On a balloon probe, the front lifting lug stands right above a wall fan. One part must anchor the lug under the removable upper shell and tie that shell to the fan's two upper screws.

Coordinates: x outward from the hull axis, y sideways, z up from the seam.
- Lug: 3.04 mm plate, lower end at z 57, M4 holes at (x 110.5, z 70) and (116.5, 63). It passes a shell slot 25.4 × 6.35 mm centred at x 108.
- Shell inside: arc of 95.1 mm radius, centred at x 54, z 0.
- Fan: 80 mm square, top at z 45. Its M3 screws come inward at y ±35.75, z 40.75, through a guard whose rear face is at x 111.7.
- The shell's fan notch is 84.4 mm wide and ends at z 47.2. Close the gap above the fan.
- Keep x below 104.5 free for a moving cabin.
- The shell is lowered from above.
- Load: 110 N upward on the lug.
- One a year.

Lug, curved shell and fan meet here at different angles, and only one piece is wanted, so it is printed in PA12 powder.

Two 8 mm cheeks straddle the lug and bear under the shell; one has bores for M4 inserts. A tongue stands in the outer part of the shell's slot, with 0.15 mm of play a side, and locates the part. Below, a 7 mm thick yoke reaches out to two ears that take the fan's screws in M3 inserts. A 1.2 mm roof runs outward over the fan and closes the notch.

With 55 N on each ear, the yoke bends over 26 mm from the central web: 55 × 26 / 124 mm³ = 12 MPa, modest for PA12. The corners between cheeks, web and yoke see more than this sum shows, so the lug needs a pull test. The ears' lower edges have a 2.5 mm chamfer, which leads them in behind the guard as the shell comes down.

The model, in CadQuery:

```python
"""Fan stay. The front lug's backing, with a yoke that the fan's upper screws go into, and the roof of the fan's duct."""

from math import sqrt
import cadquery as cq

THIN = 0.91
M4_CLEAR = 4.5
M3_INSERT = 4
M4_INSERT = 5
INSERT_DEPTH = 6.5
BOND = 0.05  # glue line
FOAM_SET = 1.4
HULL_R, HULL_DEPTH, SIDE_R, BLEND_R = 150, 84, 96, 20
SIDE_X = HULL_R - SIDE_R
LUG_X = 108
LUG_W = 24
LUG_LOW = 57
LUG_BOLTS = ((110.5, 70), (116.5, 63))
LID_ROOM_R = 104.5
LUG_SLOT_W, LUG_SLOT_L, TONGUE_PLAY = 6.35, 25.4, 0.15
BACKING_Z, BACKING_X, BACKING_CHEEK, BACKING_SLOT = 54, 126.5, 8, 3.2
FAN_W = 80
FAN_T = 25
FAN_HOLES = 71.5
FAN_FACE, FAN_Z, FAN_PLAY = 142, 5, 0.7
SEAT_T = 3
SLEEVE_T = 1.2
DUCT = FAN_W + 2 * FAN_PLAY
SLEEVE = DUCT + 2 * SLEEVE_T
STAY_T, STAY_TOP, STAY_EAR_W, STAY_EAR_LOW, STAY_LEAD_IN = 7, 56, 10, 33, 2.5


def hull(off=0.0):
    """The hull as a solid, grown by off."""
    flat = SIDE_X + sqrt((SIDE_R - BLEND_R) ** 2 - (HULL_DEPTH - BLEND_R) ** 2)
    grown = (SIDE_R + off) / (SIDE_R - BLEND_R)
    x, z = SIDE_X + (flat - SIDE_X) * grown, (HULL_DEPTH - BLEND_R) * grown
    return (
        cq.Workplane("XZ")
        .moveTo(flat, HULL_DEPTH + off)
        .lineTo(0, HULL_DEPTH + off)
        .lineTo(0, -HULL_DEPTH - off)
        .lineTo(flat, -HULL_DEPTH - off)
        .radiusArc((x, -z), -BLEND_R - off)
        .threePointArc((HULL_R + off, 0), (x, z))
        .radiusArc((flat, HULL_DEPTH + off), -BLEND_R - off)
        .close()
        .revolve(360, (0, 0), (0, 1))
    )


FAN_UPPER = [(-FAN_HOLES / 2, FAN_HOLES / 2), (FAN_HOLES / 2, FAN_HOLES / 2)]
GUARD_X = FAN_FACE - FAN_T - FOAM_SET - SEAT_T - THIN
BACKING_SIDE = BACKING_SLOT / 2 + BACKING_CHEEK


def make_lug_backing():
    """Straddles the lug and bears under the shell; its tongue fills the width of the shell's slot, and locates both."""
    room, wall = hull(-THIN - BOND), hull(-0.1)
    body = (
        cq.Workplane("XY", origin=(LID_ROOM_R, 0, BACKING_Z))
        .box(BACKING_X - LID_ROOM_R, 2 * BACKING_SIDE, HULL_DEPTH, centered=(False, True, False))
        .intersect(room)
    )
    tongue_end = LUG_X + (LUG_W - 1.5) / 2
    tongue = (
        cq.Workplane("XY", origin=(LUG_X, 0, LUG_LOW))
        .slot2D(LUG_SLOT_L - 2 * TONGUE_PLAY, LUG_SLOT_W - 2 * TONGUE_PLAY)
        .extrude(HULL_DEPTH)
        .intersect(
            cq.Workplane("XY", origin=(LID_ROOM_R, 0, LUG_LOW))
            .box(tongue_end - LID_ROOM_R, LUG_SLOT_W, HULL_DEPTH, centered=(False, True, False))
        )
        .intersect(wall)
    )
    slot = (
        cq.Workplane("XY", origin=(LUG_X, 0, LUG_LOW - 0.3))
        .box(2 * LUG_W, BACKING_SLOT, HULL_DEPTH, centered=(True, True, False))
    )
    bolts = cq.Workplane("XZ").pushPoints(LUG_BOLTS).circle(M4_CLEAR / 2).extrude(LUG_W, both=True)
    inserts = (
        cq.Workplane("XZ", origin=(0, -BACKING_SIDE, 0))
        .pushPoints(LUG_BOLTS)
        .circle(M4_INSERT / 2)
        .extrude(-INSERT_DEPTH)
    )
    return body.union(tongue).cut(slot).cut(bolts).cut(inserts)


backing, outside, roof = make_lug_backing(), hull(), FAN_Z + DUCT / 2
corner = cq.Workplane("XY", origin=(GUARD_X - STAY_T, 0, roof))
part = (
    corner.box(2 * FAN_T, SLEEVE, SLEEVE_T, centered=(False, True, False), combine=False)  # roof
    .union(corner.box(STAY_T, SLEEVE, STAY_TOP - roof, centered=(False, True, False), combine=False))  # yoke
    .union(
        corner.box(2 * STAY_T - 2, 2 * BACKING_SIDE, STAY_TOP - roof, centered=(False, True, False), combine=False)
    )  # web
    .intersect(outside)
)
ears = (
    cq.Workplane("XY", origin=(GUARD_X - STAY_T, 0, STAY_EAR_LOW))
    .pushPoints([(0, y) for y, _ in FAN_UPPER])
    .box(STAY_T, STAY_EAR_W, roof - STAY_EAR_LOW, centered=(False, True, False))
)
part = part.union(ears).faces("<Z").edges(">X").chamfer(STAY_LEAD_IN)
screws = (
    cq.Workplane("YZ", origin=(GUARD_X, 0, FAN_Z))
    .pushPoints(FAN_UPPER)
    .circle(M3_INSERT / 2)
    .extrude(-STAY_T)
)

result = part.cut(screws).union(backing)
```
